Two equal links, lying level, let a robot's bumper bar move back by 75 mm without turning. A spring between them brings it forward again. This is one link; both are the same piece.

- Pins at both ends, 185 mm apart, with 12 mm shoulders 10 mm long.
- Each end turns on a flanged bronze bush: 12 mm bore, 14 mm outside, 9 mm long including a 1 mm flange of 20 mm diameter.
- The spring hooks on a screw with an M6 thread, 30 mm from one pin on the line between them. It pulls with up to 170 N, 18 mm below the link.
- Along the link: 230 N, pull or push.
- Slack at the pins must stay small, since the bar also works a switch.
- Mud and rain, no greasing.
- 80 a year.

The bush fills 8 mm of seat, so the link is an 8 mm plate. With the flange it takes 9 of the shoulder's 10 mm and keeps 1 mm of end play.

It is S235, cut by laser. A laser-cut hole is too rough and tapered for a pressed bush, so both 14 mm seats are reamed afterwards.

Each eye has a radius of 15 mm. That backs the whole 20 mm flange and leaves 8 mm of steel round the seat. The sides run straight between the eyes, at the full 30 mm width.

The spring's pin is the hardest load. 170 N acts 22 mm below the plate's middle, which makes 3.7 N m. Across the tapped hole, 24 x 8² / 6 = 256 mm³ remain, so the stress is 15 MPa. The 8 mm plate also gives the M6 thread more than its own diameter.

The part in build123d (millimetres):

```python
"""Guide link."""

import math
from functools import cache
from build123d import *

LINK_T = 8
LINK_BUSH = (12, 14, 9, 20, 1)
GUIDE_LINK = 185
GUIDE_EYE = 15
RETURN_PIN = 30


def rounded_outline(*circles):
    """The outline stretched round circles (x, y, radius), which are given anticlockwise."""
    tangents = []
    for (x0, y0, r0), (x1, y1, r1) in zip(circles, circles[1:] + circles[:1]):
        way = Vector(x1 - x0, y1 - y0)
        out = way.normalized().rotate(Axis.Z, -math.degrees(math.acos((r0 - r1) / way.length)))
        tangents.append((Vector(x0, y0) + out * r0, Vector(x1, y1) + out * r1))
    with BuildSketch() as sketch:
        with BuildLine():
            for (start, end), (following, _) in zip(tangents, tangents[1:] + tangents[:1]):
                Line(start, end)
                if (following - end).length > 1e-6:
                    TangentArc(end, following, tangent=end - start)
        make_face()
    return sketch.face()


def link_plate(length, t, first, second):
    """A flat link between two eyes, each given as (outside radius, hole)."""
    with BuildPart() as link:
        extrude(rounded_outline((0, 0, first[0]), (length, 0, second[0])), amount=t)
        for x, (_, hole) in ((0, first), (length, second)):
            with Locations((x, 0)):
                Hole(hole / 2)
    return link.part


@cache
def make_guide_link():
    eye = (GUIDE_EYE, LINK_BUSH[1])
    with BuildPart() as link:
        add(link_plate(GUIDE_LINK, LINK_T, eye, eye))
        with Locations((RETURN_PIN, 0)):
            Hole(6 / 2)
    return link.part


result = make_guide_link()
```
